- Leads heat from six power transistors to the aluminium cap of a robot joint.
- Transistors: 6 mm (radially) × 5 mm, centred at radii 23 and 30.3, at 115, 145 and 175°. Angles and radii are from the joint's axis.
- From their tops to the cap's floor is 1.7 mm, give or take the stack of board and cap.
- Round hub in the cap: radius 18. A screw lug at 125° reaches in to radius 33.1.
- About 5 W altogether at peak torque.
- It must insulate: the supply is 48 V, and the cap is bare to the robot's frame.
- The cap comes off for service and should take the pad with it.
- Quantity: 1,500 a year.

The gap varies with several pieces, so the filler must be soft. Filled silicone sheet insulates and conducts about 3 W/m K. At 2 mm thick it is squeezed by 0.3 in the 1.7 gap and touches both sides without pressing hard on the board.

One piece covers all six transistors. Its outline has eight corners, on radii 20 and 32.8, at 107, 130, 160 and 183°. Straight edges suit a simple steel-rule die. The outer edge passes inside the lug at 125°, so the outermost millimetre or so of the outer transistors stays uncovered. About 160 mm² of transistor is in contact, which gives 5 × 0.0017/(3 × 0.00016) = 18 K at peak.

A sheet that is tacky on both faces could stay on the transistors or tear. So it is ordered with adhesive on one face and the other free of tack. The adhesive face goes on the cap, and the pad comes away with it.

The part in build123d (millimetres):

```python
"""Thermal pad."""

from math import cos, radians, sin
from build123d import *

def at_angle(radius, angle, aside=0):
    """A point so far out along an angle, and so far to the left of that line."""
    a = radians(angle)
    return (radius * cos(a) - aside * sin(a), radius * sin(a) + aside * cos(a))


def on_circle(diameter, angles):
    return [at_angle(diameter / 2, a) for a in angles]


PAD_ANGLES, PAD_BORE, PAD_D, PAD_T = [107, 130, 160, 183], 40, 65.6, 2  # squeezed to 1.7
PAD_CORNERS = on_circle(PAD_D, PAD_ANGLES) + on_circle(PAD_BORE, PAD_ANGLES[::-1])

with BuildPart() as pad:
    with BuildSketch():
        Polygon(*PAD_CORNERS, align=None)
    extrude(amount=PAD_T)

result = pad.part
```
